- Pivot between a toy car's body and its front axle pod, which turn half a turn against each other. 200,000 a year; dust, no lubrication later.
- Datum: z along the pivot, outward and 20° upward; x level, to the car's right; y downward.
- Body side: an ABS collar from z -17 to 12, bore 15.84 mm widening to 16.45. A groove of radius 9.95, open at z 12 with its floor at z -0.4, runs from +x through +y to -x, with room for a 5 mm wide stop.
- Inner end: a bevel gear 0.2 mm behind the collar, web 2.2 mm, with slots 3.6 wide at radius 4.85 to 7.35 on ±y, and 2.6 mm holes at x ±5.7.
- Pod side: a way, round over the top to 20.1 mm and wider below, then an upright slot 19.0 to 22.1 mm level from the datum, 27.5 mm wide. Its floor is four ledges, 9.0 mm below the datum at x ±7.5 and ±11, which carry the wheel load.
- Six wires, four of 1.1 and two of 0.7 mm, pass through.
- Loads: 55 N upward at the wheel axle, 41 mm out; 0.45 N m against the end stop.

One moulding can be bearing, stop, key and wire duct, so I make it in acetal, which runs well on the ABS collar. The running face tapers by 0.6° like the bore, for the mould, and keeps 0.1 mm a side.

At the shoulder the tube is about 8.1 mm in radius outside and 6.1 inside. The wheel load bends it there over 30 mm: 55 × 30 / 290 = 6 MPa. An upright flange, 2.5 mm thick, is trapped in the pod's slot and stops it from turning there.

A lug 5 mm wide stands to radius 9.75 on the +x side and ends the half turn at both ends of the groove. The test torque puts about 51 N on it, under 3 MPa.

Two dogs take the gear's torque, and two 2.3 mm screws only hold it on. The wires have a 6.8 mm hole at the inner end; beyond it the duct widens, except for the screw bosses.

CAD program (FreeCAD, mm):

```python
"""Front journal. Hollow pivot: its flange is trapped in the pod, its other end carries the neck gear."""

import math
import FreeCAD as App
import Part
from FreeCAD import Vector


def tan(degrees):
    return math.tan(math.radians(degrees))


WHEELBASE = 228
WHEEL_R = 41
SEAM_Z = 44  # the body's seam above the floor; the body's pieces are measured from it
NECK_Y, NECK_Z = 73, 2  # centre of a neck collar's ball
NECK_TILT = 20
WALL = 2
FIT = 0.1
SMALL_PILOT = 1.85
HUMP_ROWS = [(-24, 15.5, 24, 13), (-18, 16, 27.5, 16), (-10, 15, 30, 18), (-4, 12.5, 30.3, 18), (0, 8, 29.8, 16)]  # y, half width, height, depth
COLLAR_FACE = 12
COLLAR_BACK = -17
JOURNAL_R = 8
JOURNAL_NECK_R = 10
WIRE_BORE_R = 3.5
SEAT_DRAFT = 0.6
STOP_R, STOP_HALF, STOP_Z = 9.75, 2.5, 0  # the journal's lug ends the half turn in a groove of the collar, and bears 3.6 N m by hand
KEY_EDGE, KEY_T = [(11.3, -3.5), (13, 4), (13.4, 10), (13.2, 15)], 2.5  # the flange that keys the journal into the pod's hump
KEY_Y = HUMP_ROWS[0][0] + WALL + 0.3
NECK_SCREW_R, DOG_W, DOG_FROM, DOG_TO = 5.7, 3.5, 4.9, 7.3
NECK_GEAR_WEB = 2.2

ORIGIN, X, Z = Vector(0, 0, 0), Vector(1, 0, 0), Vector(0, 0, 1)


def polygon(points):
    """A flat face with these corners."""
    return Part.Face(Part.makePolygon(points + points[:1]))


def peg(x, d, tip, root, draft):
    """A boss or hole of diameter d at z = tip, growing by the draft on its way down to z = root."""
    high = tip - root
    return Part.makeCone(d / 2 + high * tan(draft), d / 2, high, Vector(x, 0, root))


def pilot(x, d, floor, mouth):
    """A cored hole for a tapping screw, of diameter d where the screw grips."""
    return peg(x, d - 2 * (abs(mouth - floor) - 3) * tan(SEAT_DRAFT), floor, mouth, SEAT_DRAFT)


def pair(shape):
    """The shape and its copy half a turn about z."""
    return [shape, shape.rotated(ORIGIN, Z, 180)]


def turned(profile):
    """The outline (radius, z) revolved about z."""
    return polygon([Vector(r, 0, z) for r, z in profile]).revolve(ORIGIN, Z, 360)


NECK = App.Placement(Vector(0, NECK_Y, NECK_Z), App.Rotation(X, NECK_TILT - 90))  # the rear neck in the body's frame; its +y points down
POD = App.Placement(Vector(0, WHEELBASE / 2, WHEEL_R - SEAM_Z), App.Rotation())  # the rear pod in the body's frame
NECK_IN_POD = POD.inverse() * NECK


def journal_radius(z):
    return JOURNAL_R + z * tan(SEAT_DRAFT)


def key_slab(y0, y1):
    """All that lies between two upright planes of the pod, in the neck's frame."""
    return Part.makeBox(80, y1 - y0, 90, Vector(-40, y0, -40)).transformed(NECK_IN_POD.inverse().toMatrix())


end, shoulder, far = COLLAR_BACK - 2 * FIT, COLLAR_FACE + FIT, 30

journal = turned([(0, end), (journal_radius(end) - 0.4, end), (journal_radius(end + 0.4), end + 0.4), (journal_radius(shoulder), shoulder), (JOURNAL_NECK_R - 0.2, shoulder), (JOURNAL_NECK_R, far), (0, far)])

key_outline = [*KEY_EDGE, *((-x, y) for x, y in KEY_EDGE[::-1])]
key = polygon([Vector(x, y, 5) for x, y in key_outline]).extrude(Vector(0, 0, far - 5))
key = key.common(key_slab(KEY_Y, KEY_Y + KEY_T))

stop_top = STOP_HALF + (far - STOP_Z) * tan(SEAT_DRAFT)
stop = polygon([Vector(0, -STOP_HALF, STOP_Z), Vector(0, STOP_HALF, STOP_Z), Vector(0, stop_top, far), Vector(0, -stop_top, far)]).extrude(Vector(20, 0, 0))
stop_round = peg(0, 2 * STOP_R, shoulder, STOP_Z, -SEAT_DRAFT).rotated(ORIGIN, Z, 180)  # keeps the cone's seam off the lug
stop = stop.common(stop_round)

journal = journal.fuse(key).fuse(stop).removeSplitter()
journal = journal.cut(key_slab(KEY_Y + KEY_T, 20))

dog = Part.makeBox(DOG_W, DOG_TO - DOG_FROM, NECK_GEAR_WEB - 0.2, Vector(-DOG_W / 2, DOG_FROM, end - NECK_GEAR_WEB + 0.2))
journal = journal.multiFuse(pair(dog)).removeSplitter()

# the wire way, wide down to the screw bosses
wire_way = turned([(0, end + WALL), (5.7, end + WALL), (6.1, shoulder + WALL), (7.3, shoulder + WALL + 1.2), (7.5, far), (0, far)])
for boss in pair(peg(NECK_SCREW_R, 4.2, end + 10.3, end, SEAT_DRAFT)):
    wire_way = wire_way.cut(boss)
journal = journal.cut(wire_way)

journal = journal.cut(Part.makeCylinder(WIRE_BORE_R - 0.1, WALL + 1, Vector(0, 0, end)))
for hole in pair(pilot(NECK_SCREW_R, SMALL_PILOT, end + 9, end)):
    journal = journal.cut(hole)

result = journal.removeSplitter()
Part.show(result)
```
